Four of these in each machine, 2,000 a year, let a finger's guide rod swing on a common bar. The bar is 7.93 mm thick, and spacers leave 9.2 mm along it. The 5 mm rod leaves at right angles, its axis 8 mm below the bar's; its tail is 5 mm of full diameter, then an M4 thread, 11.5 mm in all. A 3 mm pin, pressed into the bar after the block is on, reaches 9 mm from the bar's axis. At rest it leans 11.6 degrees from upright toward the rod. The rod may lift by 78 degrees from there, and its rest position must be adjustable. A spring holds the rod on its rest with 0.23 N m; its leg pushes with up to 45 N, 16 mm above the bar's axis. A finger loads the rod with 10 N at up to 97 mm.

The block is a bearing, a rod holder and both stops, so I saw it from flat aluminium bar, 12 x 9 x 32 mm, and do nearly all the rest in one drilling jig. The 9 mm width leaves 0.2 mm of end play.

The 8 mm bore is reamed and runs directly on the bar, which is enough for slow swings. Below it the rod seats 5 mm deep before its M4 thread, so the seat rather than the thread takes the bending.

A slot 4 mm wide, open at the top and on the rod's side, gives the pin room and lets it be pressed in. The slot's round end meets the pin when it lies level, after 78 degrees. An M3 set screw from the other side, 8 mm above the axis, is the adjustable rest. With the spring it takes 1.2 N m / 6.7 mm = about 180 N. A 3 mm cross pin at 16 mm holds the spring's leg.

The model, in CadQuery:

```python
"""Finger block."""

import cadquery as cq

BAR_D = 8
BLOCK, BLOCK_W, BLOCK_UP, BLOCK_DOWN = 12, 9, 20, 12
FINGER_PIN = (3, 10)
PIN_SLOT_W = 4
PIN_SLOT_FLOOR = 1
REST_SCREW, REST_SCREW_Z = (3, 6), 8
SPRING_POST_AT = (-1.5, 16)
ROD_D = 5
ROD_DROP = 8
ROD_SEAT = 5
DOWEL_HOLE = 2.98

PIN_SLOT_Z = (PIN_SLOT_W - FINGER_PIN[0]) / 2  # middle of the slot's round end, which the pin meets when it lies level

bar_hole = cq.Workplane("XZ").circle(BAR_D / 2).extrude(BLOCK_W, both=True)
pin_slot = (  # for the bar's pin
    cq.Workplane("YZ", origin=(PIN_SLOT_FLOOR, 0, PIN_SLOT_Z + BLOCK_UP / 2))
    .slot2D(BLOCK_UP + PIN_SLOT_W, PIN_SLOT_W, 90)
    .extrude(-BLOCK)
)
rest_screw_hole = (  # M3
    cq.Workplane("YZ", origin=(0, 0, REST_SCREW_Z))
    .circle(REST_SCREW[0] / 2)
    .extrude(BLOCK)
)
spring_post_hole = (
    cq.Workplane("XZ")
    .center(*SPRING_POST_AT)
    .circle(DOWEL_HOLE / 2)
    .extrude(-BLOCK_W)
)

block = (
    cq.Workplane("XY", origin=(0, 0, -BLOCK_DOWN))
    .box(BLOCK, BLOCK_W, BLOCK_UP + BLOCK_DOWN, centered=(True, True, False))
    .cut(bar_hole)
    .cut(pin_slot)
    .copyWorkplane(cq.Workplane("ZY", origin=(-BLOCK / 2, 0, -ROD_DROP)))
    .cboreHole(4, ROD_D, ROD_SEAT)  # M4 behind the rod's seat
    .cut(rest_screw_hole)
    .cut(spring_post_hole)
)

result = block
```
